Wanted: the propeller for the two anticlockwise rotors (seen from above) of a 460 g racing quadcopter.

It sits on an 11 mm round seat and is clamped by a nut 10.2 mm across its foot. An M5 stud stands 12 mm above the seat, and the nut needs at least 4 mm of full thread; the stud's last 0.5 mm is chamfer. The disc may be 127 mm across at most, since the body is only 3 mm further out.

It should give about 7 N at 21,000 rpm for no more than 0.08 N m, and it reaches 27,000 rpm in fast flight. It hits grass, gates and branches every week, and it should bend before it breaks. Pilots treat it as a consumable, so it must be cheap; 4,000 a year go on new craft.

Cheap and tough together mean injection moulding in polycarbonate, in one piece.

I use three blades on a disc just under 127 mm. They twist from 22° at 30 mm radius to 15° at 55 mm, with the leading edge high for anticlockwise rotation. Thickness falls from 2.1 mm near the hub to about 1 mm at the tip, and the edges are 0.7 mm so that they fill. At 27,000 rpm a blade of about 1 g, centred 31 mm out, pulls 250 N. On some 17 mm² near the root that is 15 MPa, well within polycarbonate. A 0.8 mm fillet eases the root.

The hub is 13 mm across and 7.5 mm high, which leaves 4.5 mm of stud, 4 mm of it full thread. Solid, its wall would be 4 mm thick and would sink, so nine cored holes from below thin it to little over 1 mm. The hub's flanks draft 1.5° both ways from mid-height. The 5.03 mm bore is reamed, which also removes the central gate.

CAD program (CadQuery, mm):

```python
"""Propeller CCW."""

import math
import cadquery as cq

BLADES, HUB_D, HUB_T, HUB_BORE, HUB_DRAFT = 3, 13, 7.5, 5.03, 1.5  # the bore is reamed, which takes out the central gate
BLADE_ROWS = [(4.4, 3.9, 5.8, -3.9, 1.9, 2.2), (8, 5.6, 6.2, -5, 1.6, 2.1), (12, 7, 6.5, -5.7, 1.4, 1.9), (17, 7.9, 6.8, -5.7, 1.4, 1.7), (23, 8.4, 7, -5.3, 1.4, 1.6), (30, 8.7, 7.1, -4.9, 1.5, 1.5),
              (37, 8.6, 7, -4.6, 1.9, 1.4), (44, 8, 6.8, -4.3, 2.5, 1.3), (50, 6.9, 6.4, -4, 3.1, 1.2), (55, 5.8, 6.1, -3.7, 3.6, 1.2), (59, 4.8, 5.9, -3.5, 4, 1.1), (61.3, 4, 5.8, -3.2, 4.2, 1.1),
              (62.7, 3, 5.6, -2.5, 4.4, 1.1), (63.4, 1.7, 5.4, -1.3, 4.7, 1)]
BLADE_EDGE, CAMBER, ROOT_R = 0.7, 0.03, 0.8
CORE_PINS, CORE_PIN = 9, (4.5, 1.6, 6)  # radius, diameter and depth of the hub's cored holes


def camber_point(row, s):
    """The point of a blade's mean line at share s of the chord from the leading edge."""
    r, lead_y, lead_z, trail_y, trail_z, _ = row
    return cq.Vector(r, lead_y + (trail_y - lead_y) * s, lead_z + (trail_z - lead_z) * s + 4 * CAMBER * (lead_y - trail_y) * s * (1 - s))


def blade_section(row):
    shares = [k / 6 for k in range(7)]
    halves = [cq.Vector(0, 0, (BLADE_EDGE + (row[5] - BLADE_EDGE) * math.sin(math.pi * s ** 0.75)) / 2) for s in shares]
    upper = [camber_point(row, s) + half for s, half in zip(shares, halves)]
    lower = [camber_point(row, s) - half for s, half in zip(shares, halves)][::-1]
    return cq.Wire.assembleEdges([
        cq.Edge.makeSpline(upper, parameters=shares),
        cq.Edge.makeLine(upper[-1], lower[0]),
        cq.Edge.makeSpline(lower, parameters=shares),
        cq.Edge.makeLine(lower[-1], upper[0]),
    ])


def make_propeller_ccw():
    slope = math.tan(math.radians(HUB_DRAFT))
    end = HUB_D / 2 - HUB_T / 2 * slope
    hub = (
        cq.Workplane("XZ")
        .polyline([(HUB_BORE / 2, 0), (end, 0), (HUB_D / 2, HUB_T / 2), (end, HUB_T), (HUB_BORE / 2, HUB_T)])
        .close()
        .revolve(360, (0, 0, 0), (0, 1, 0))
    )
    blade = cq.Solid.makeLoft([blade_section(row) for row in BLADE_ROWS])
    blades = cq.Workplane("XY").polarArray(0, 0, 360, BLADES).eachpoint(lambda loc: blade.moved(loc))
    pin = cq.Solid.makeCone(CORE_PIN[1] / 2, CORE_PIN[1] / 2 - CORE_PIN[2] * slope, CORE_PIN[2])
    pins = cq.Workplane("XY").polarArray(CORE_PIN[0], 180 / CORE_PINS, 360, CORE_PINS).eachpoint(lambda loc: pin.moved(loc))
    return (
        hub.union(blades)
        .edges()
        .filter(lambda e: e.geomType() == "BSPLINE" and all(math.hypot(v.X, v.Y) < HUB_D / 2 + 0.05 for v in e.Vertices()))
        .fillet(ROOT_R)
        .cut(pins)
    )


result = make_propeller_ccw()
```
